- Sits behind the suction mouth of a robot vacuum and stops dust from escaping under the rear edge.
- Datum: the mouth's rear edge, 152 mm long, in a flat plastic cover whose underside runs 3.5 mm above a hard floor.
- Flat room behind the edge: 15 mm. Small skids stand 7.5 mm beyond one end of the mouth and 4.5 mm beyond the other.
- On soft floors the cover sinks about 1.2 mm further.
- The robot drives forwards at 0.3 m/s, and now and then backs up.
- Grit, hair, damp floors; no scratches on wood.
- 300,000 a year.

The lip has to come close to the floor without riding on it all the time. It hangs 3 mm down, which leaves 0.5 mm on a hard floor. When the cover sinks by 1.2 mm the lip touches and has to bend, so it is rubber. EPDM stands water and wear.

The section is the same all along, so it is extruded and cut to length, with no mould. At 161 mm it overlaps the mouth at both ends and still fits between the skids.

The section is a wedge, 4 mm wide at the root and 1 mm at the tip. The wide root gives a flat face to cement to the cover. The thin tip gives way to a grain or a joint in the floor. The front face is nearly upright, so dust piles up before the suction; the slope is behind, and it props the lip while the robot drives forwards.

The part in OpenSCAD (millimetres):

```openscad
/* Brush lip. z = 0 is the cover's underside; y = 0 is the lip's front, 0.2 behind the mouth's rear edge, and +y points to the robot's rear.
Along x the mouth runs from -80 to 72, and the skid that stands 7.5 off is at the -80 end. MOUTH's last two numbers are not used here. */

$fn = 96;

MOUTH = [-80, 72, -55, -22.5];

start = MOUTH[0] - 6;
end = MOUTH[1] + 3;

translate([start, 0, 0])
    rotate([90, 0, 90])
        linear_extrude(height = end - start)
            polygon([[0, 0], [0.4, -3], [1.4, -3], [4, 0]]);
```
